A pair of these parts lies lengthwise on a robot's flat deck and carries a removable equipment box. Along each one, measured from the deck's middle, the plates under the deck offer M4 threads at ±101 mm, meant for M4 × 16 cap screws. The box is held by M5 nuts for a standard 6 mm T-slot, at 160 mm to the front and 137 mm to the rear. The box is set down 30 mm ahead of its place and pushed back, so its front nuts must enter from the end; the rear nuts enter from the other end. Box and contents weigh up to 10 kg, 100 N on the pair. The deck is splashed now and then. The yearly need is 600 pieces.

The box must slide on and then be fixed at set places, so a T-slot along the whole length does both jobs. It gives a constant section: extruded 6063-T6, sawn to 380 mm.

The front end lies at 175 mm, only 15 mm past the front nuts. The 30 mm push therefore lets them enter the open slot. The rear end lies at 205 mm.

The section is 40 mm wide and 15 mm high, low so that the box stays low. The slot is 6.2 mm wide over a 12 mm groove, 7 mm deep in all, with 1.6 mm lips. Two 6 mm bores run through the solid sides and save weight.

The two deck screws sit in 8 mm counterbores, 5 mm above the deck. Their 4 mm heads then end 6 mm below the top, clear of the box. Even if a rail's whole share acted at the front nut, 59 mm beyond the screw, it would give 50 N × 59 mm = 3 N·m, which is little for this section.

The part in build123d (millimetres):

```python
"""Rail."""

import math
from build123d import *

BULKHEAD_Y = 105
BULKHEAD_T = 8
RAIL_W = 40
RAIL_H = 15
RAIL_Y = (-175, 205)
RAIL_SLOT, RAIL_LIP, RAIL_GROOVE, RAIL_DEPTH, RAIL_SEAT = 6.2, 1.6, 12, 7, 5  # slot 6 of the 20 series
CLEAR = {3: 3.4, 4: 4.5, 5: 5.5}
AFT = (0, 1, 0)
HANGING = (Align.CENTER, Align.CENTER, Align.MAX)


def sin(degrees):
    return math.sin(math.radians(degrees))


def tan(degrees):
    return math.tan(math.radians(degrees))


def seat(point, way):
    """A place whose z axis points out of the work, as a screw's head does."""
    return Location(Plane(point, z_dir=way))


BULKHEAD_MID = BULKHEAD_Y - BULKHEAD_T / 2


def rounded(points):
    """The corners (x, y) or (x, y, radius) of a closed outline as (start, middle, end) of their arcs."""
    corners = []
    for before, here, after in zip(points[-1:] + points[:-1], points, points[1:] + points[:1]):
        p = Vector(*here[:2])
        if len(here) == 2:
            corners.append((p, None, p))
            continue
        u, v = (Vector(*before[:2]) - p).normalized(), (Vector(*after[:2]) - p).normalized()
        half = u.get_angle(v) / 2
        corners.append((p + u * (here[2] / tan(half)), p + (u + v).normalized() * (here[2] / sin(half) - here[2]), p + v * (here[2] / tan(half))))
    return corners


def outline(points, plane=Plane.XY):
    """A face on the plane through the points; a third number rounds that corner."""
    corners, edges = rounded(list(points)), []
    for (start, middle, end), following in zip(corners, corners[1:] + corners[:1]):
        if middle is not None:
            edges.append(Edge.make_three_point_arc(start, middle, end))
        if (following[0] - end).length > 1e-6:
            edges.append(Edge.make_line(end, following[0]))
    return plane * Face(Wire(edges))


def symmetric(half):
    return list(half) + [(-p[0], *p[1:]) for p in reversed(half)]


def pad(points, plane, height, mode=Mode.ADD):
    extrude(outline(points, plane), amount=height, dir=plane.z_dir, mode=mode)


def drill(seats, d, depth, start=0):
    """Holes under the seats, from start to start + depth below them."""
    with Locations(*[s * Pos(0, 0, -start) for s in seats]):
        Cylinder(d / 2, depth, align=HANGING, mode=Mode.SUBTRACT)


RAIL_SECTION = symmetric([(RAIL_GROOVE / 2 - 2.5, RAIL_H - RAIL_DEPTH), (RAIL_GROOVE / 2, RAIL_H - RAIL_DEPTH + 2.5), (RAIL_GROOVE / 2, RAIL_H - RAIL_LIP, 0.4), (RAIL_SLOT / 2, RAIL_H - RAIL_LIP),
                          (RAIL_SLOT / 2, RAIL_H, 0.4), (RAIL_W / 2, RAIL_H, 1.5), (RAIL_W / 2, 0, 1.5)][::-1])
RAIL_PORT, RAIL_PORT_X, RAIL_CBORE = 6, 14.5, 8

with BuildPart() as rail:
    pad(RAIL_SECTION, Plane.XZ.offset(-RAIL_Y[1]), RAIL_Y[1] - RAIL_Y[0])
    drill([seat((s * RAIL_PORT_X, RAIL_Y[1], RAIL_H / 2), AFT) for s in (-1, 1)], RAIL_PORT, RAIL_Y[1] - RAIL_Y[0])
    screws = [Pos(0, s * BULKHEAD_MID, RAIL_SEAT) for s in (-1, 1)]
    drill(screws, CLEAR[4], RAIL_SEAT)
    drill(screws, RAIL_CBORE, RAIL_H, -RAIL_H)

result = rail.part
```
